- Purpose: lead a 16 mm cable bundle through the hollow elbow reducer of a robot arm, and keep the reducer's grease off it.
- Datum: the lower arm's face against the reducer output; plus is toward the elbow.
- Lower arm (aluminium): a 48 H7 seat from 0 to −12 mm, then a 42 mm hole. An O-ring of 2 mm cord must be squeezed to 1.6 mm against the reducer at 0.
- Reducer: 34 mm bore. Its inner sleeve turns at up to 2,400 rpm.
- Elbow housing: a lip seal for a 30 mm shaft at +76 to +83 mm, then a 32 mm hole into the motor room, whose floor is at +90.
- Motion: the elbow swings by 313° in all, at up to 210°/s. The bundle twists inside.
- 150 a year.

The tube stands still in the arm while the elbow's seal turns round it, so one end is a press fit and the other a seal track. Turned C45 suits both, with the track hardened and ground.

The foot is 48.05 mm in diameter for the press fit. It is 10.4 mm long in the 12 mm seat, which leaves exactly the O-ring's 1.6 mm. The shank is 30 mm, as the seal asks, and clears the spinning sleeve by 2 mm all round.

A 25 mm bore gives the 16 mm bundle room to twist and leaves a 2.5 mm wall. At the foot the bore opens in an 8 mm radius to 41 mm, just inside the arm's 42 mm hole, so the cables meet no edge.

The tube is 100 mm long and ends at +88, beyond the seal and below the motor room's floor. A 20° lead-in there, 3.4 mm long, lets the lip slide on unharmed.

The part in CadQuery (millimetres):

```python
"""Cable tube of the elbow (J3). z = 0 is the end of its foot, at -12 mm from the arm's face; +z is toward the elbow."""

import math
import cadquery as cq

LEAD_IN = 0.5  # chamfer of seats and spigots
TUBE_PRESS = 0.05
CORD_GAP = 1.6
ARM_TIP_WEB = 14
ELBOW_RIGHT = -22
J3_MOTOR_Y = 32
J3_REDUCER_OUT_Z = 36
J3_SEAL = (30, 40, 7)

TIP_Y = ELBOW_RIGHT - J3_REDUCER_OUT_Z
J3_TUBE_SEAT = ARM_TIP_WEB - 2
J3_TUBE_L = J3_MOTOR_Y - TIP_Y + J3_TUBE_SEAT - 2

foot_r, foot_end = (48 + TUBE_PRESS) / 2, J3_TUBE_SEAT - CORD_GAP
tube_r = J3_SEAL[0] / 2
bore_r = 25 / 2
taper, bell = 1.25, 8
taper_length = round(taper / math.tan(math.radians(20)), 1)  # the 20 degree lead-in of DIN 3760
bell_mid = bell * (1 - math.sqrt(0.5))

result = (
    cq.Workplane("XZ")
    .moveTo(bore_r + bell, 0)
    .lineTo(foot_r - LEAD_IN, 0)
    .lineTo(foot_r, LEAD_IN)
    .lineTo(foot_r, foot_end - LEAD_IN)
    .lineTo(foot_r - LEAD_IN, foot_end)
    .lineTo(tube_r, foot_end)
    .lineTo(tube_r, J3_TUBE_L - taper_length)
    .lineTo(tube_r - taper, J3_TUBE_L)
    .lineTo(bore_r + LEAD_IN, J3_TUBE_L)
    .lineTo(bore_r, J3_TUBE_L - LEAD_IN)
    .lineTo(bore_r, bell)
    .threePointArc((bore_r + bell_mid, bell_mid), (bore_r + bell, 0))
    .close()
    .revolve(360, (0, 0), (0, 1))
)
```
